A cylindrical radar of about 0.6 kg hangs crosswise between the rear legs of a drone's landing gear, held at both ends from a round bar that runs parallel to it. Taking the radar's axis on its flat end face as the datum, the bar's axis lies 87 mm above, the bar is an aluminium tube 16 mm across with a 1.5 mm wall and a level 4.5 mm cross hole 9.5 mm beyond the end face, and the end face has screw holes 18 mm above and 18 mm below the datum (M4 at one end of the radar, 3.5 mm tapping screws at the other) and a central cable outlet that needs 12 mm. The same part has to serve both ends, 40,000 a year, and must keep the radar from swinging or sliding along the bar in vibration, wet and fertiliser.

Each hanger carries only about 3 N at rest, so stiffness and a firm hold on the bar matter more than strength. Glass-filled nylon is stiff enough, doesn't corrode and moulds in one piece.

The body is a 4 mm plate that tapers between the bar and the radar. Two ribs along it, 2.6 mm wide, stand 4 mm above the plate and stiffen it sideways.

Round the bar the plate grows into a boss 16 mm long. Its bore tapers from 16.35 to about 16.1 mm: that gives the mould its draft and still leaves little play. A drilled cross hole takes an M4 bolt through boss and bar, which limits both swinging and sliding. In 4.5 mm holes the bolt alone leaves 0.5 mm of sliding and about 3 degrees of swing each way (0.5/24 + 0.5/16 = 0.052 rad), so its nut must be tightened until the boss grips the bar. Closing the 0.24 mm of play there takes about 0.8 kN, which an M4 bolt gives easily. If the nylon relaxes, the bolt still holds the radar within those limits. A split clamp would hold by friction alone.

The part is symmetrical about its long axis and the hole runs right through, so it can be turned round for the other end.

The part in FreeCAD (millimetres):

```python
"""Radar hanger. The origin lies on the radar's axis at its end face; x points up to the bar, z away from the radar."""

import math
import FreeCAD as App
import Part
from FreeCAD import Vector

CROSSBAR_D = 16
RADAR_SCREW = 18
REAR_RADAR_DROP = 87
HANGER_T = 4
CLEAR = {3: 3.4, 4: 4.5, 5: 5.5, 6: 6.6, 8: 8.4}
Y = Vector(0, 1, 0)
SIDES = (-1, 1)


def slope(degrees):
    return math.tan(math.radians(degrees))


def polar(r, degrees):
    return Vector(r * math.cos(math.radians(degrees)), r * math.sin(math.radians(degrees)), 0)


HANGER_BOLT = Vector(REAR_RADAR_DROP, 12, 9.5)


def rect(x0, x1, y0, y1, z):
    return Part.makePolygon([Vector(x0, y0, z), Vector(x1, y0, z), Vector(x1, y1, z), Vector(x0, y1, z), Vector(x0, y0, z)])


def pear(a, ra, b, rb):
    """Two circles and the tangents between them."""
    heading = math.degrees(math.atan2(b.y - a.y, b.x - a.x))
    spread = math.degrees(math.acos((ra - rb) / (b - a).Length))
    first = [a + polar(ra, heading + t) for t in (spread, 180, -spread)]
    second = [b + polar(rb, heading + t) for t in (-spread, 0, spread)]
    return Part.Wire([
        Part.Arc(*first).toShape(),
        Part.LineSegment(first[2], second[0]).toShape(),
        Part.Arc(*second).toShape(),
        Part.LineSegment(second[2], first[0]).toShape(),
    ])


def plate():
    wires = []
    for z in (0, HANGER_T):
        inset = z * slope(1)
        wires.append(pear(Vector(REAR_RADAR_DROP, 0, z), 12.2 - inset, Vector(-RADAR_SCREW, 0, z), 11 - inset))
    return Part.makeLoft(wires, True, True)


def rib(s):
    z0, z1 = HANGER_T - 1, 8
    wires = []
    for z in (z0, z1):
        inset = (z - z0) * slope(1)
        wires.append(rect(-RADAR_SCREW + inset, REAR_RADAR_DROP - 5 - inset, s * 9 - 1.3 + inset, s * 9 + 1.3 - inset, z))
    return Part.makeLoft(wires, True, True)


def hanger_moulding():
    height = 16 - HANGER_T
    post = Part.makeCone(24.2 / 2, 24.2 / 2 - height * slope(1), height, Vector(REAR_RADAR_DROP, 0, HANGER_T))
    hanger = plate().multiFuse([post] + [rib(s) for s in SIDES]).removeSplitter()

    bar_r = (CROSSBAR_D + 0.35) / 2
    holes = [Part.makeCone(bar_r - 16 * slope(0.5), bar_r, 16, Vector(REAR_RADAR_DROP, 0, 0))]
    holes += [Part.makeCylinder(CLEAR[4] / 2, HANGER_T, Vector(s * RADAR_SCREW, 0, 0)) for s in SIDES]
    holes.append(Part.makeCylinder(12 / 2, HANGER_T))
    return hanger.cut(holes)


blank = hanger_moulding()
bolt_hole = Part.makeCylinder(CLEAR[4] / 2, 25 + 1, HANGER_BOLT + Y, -Y)

result = blank.cut(bolt_hole).removeSplitter()
Part.show(result)
```
